Two heat sinks face each other across a cold core and are drawn together by screws. This is the plate of each; one drawing should serve both, the second turned over about its long axis. 3,000 a year.

Datum: centre of the module face.

- Modules: four, 40 × 40 mm, at y = ±29 and ±87. Each gives off 73 W and is pressed with 2,000 N.
- Other face: four brazed fin packs, 46.3 mm wide and 100 mm long in x, at the same heights.
- M4 clamping screws: x = ±33, y = 0, ±58, ±116, five driven from each side.
- Shelf and deck, 244 mm apart, hold it by M4 screws at x = 15, 4 mm from the module face.
- Sensors with 6 mm M4 studs sit on the downstream edge: at y = 82 on both sinks, at y = 96 on one.
- Thickness: up to 9 mm.

The plate spreads heat and works as a clamp. 6061 does both, brazes to the fins and can be aged again afterwards. It is sawn from bar and milled, since the module face must be flat. Brazing and the quench before ageing warp the plate, so this face is left 0.5 mm proud and milled to the drawn 8 mm last, with the fins on.

It is 100 × 244 × 8 mm. Each module's 2,000 N bends it between screws 66 mm apart: 23,000 N mm on a 58 mm strip gives 37 MPa. Half the thickness would bow eight times as much and take pressure off the modules' middles. 8 mm also leaves 2 mm of metal on each side of an M4 thread in the edge.

To let one piece serve both sides, the five holes at x = −33 are 4.5 mm clear and the five at x = 33 are threaded M4. Turned over, clear holes meet threads. For the same reason sensor threads lie on both long edges: at y = 82 and 96 on one, at y = 82 on the other. All edge threads are 9 mm deep.

The model, in CadQuery:

```python
"""Sink base."""

import cadquery as cq

BOTH = (-1, 1)
SHELF_Z = 38
DECK_Z = 282
MODULE_PITCH = 58
SINK_W, SINK_H, SINK_T = 100, DECK_Z - SHELF_Z, 8
TIE_Y = 33
TIE_HOLE = 4.5
MOUNT_Y = 15
TAP_DEEP = 9
DRILL_DEEP = 12
SENSOR_Z = 96
CUT_OUT_Z = 82
TIE_ROWS = [MODULE_PITCH * (k - 2) for k in range(5)]


def tapped_m4(body, point, way):
    """An M4 tapped hole from a point on a face that looks this way."""
    face = cq.Workplane(cq.Plane(origin=point, normal=way))
    return (
        body.copyWorkplane(face)
        .pushPoints([(0, 0)])
        .hole(4, TAP_DEEP)
        .pushPoints([(0, 0)])
        .hole(3.3, DRILL_DEEP)
    )


SINK_TAPS = [
    *(((MOUNT_Y, s * SINK_H / 2, SINK_T / 2), (0, s, 0)) for s in BOTH),
    *(((s * SINK_W / 2, z, SINK_T / 2), (s, 0, 0))
      for s, z in ((-1, SENSOR_Z), (-1, CUT_OUT_Z), (1, CUT_OUT_Z))),
]

base = (
    cq.Workplane("XY")
    .box(SINK_W, SINK_H, SINK_T, centered=(True, True, False))
    .faces(">Z")
    .workplane(origin=(0, 0, 0))
    .pushPoints([(-TIE_Y, z) for z in TIE_ROWS])
    .hole(TIE_HOLE)
    .pushPoints([(TIE_Y, z) for z in TIE_ROWS])
    .hole(4)
)
for point, way in SINK_TAPS:
    base = tapped_m4(base, point, way)

result = base
```
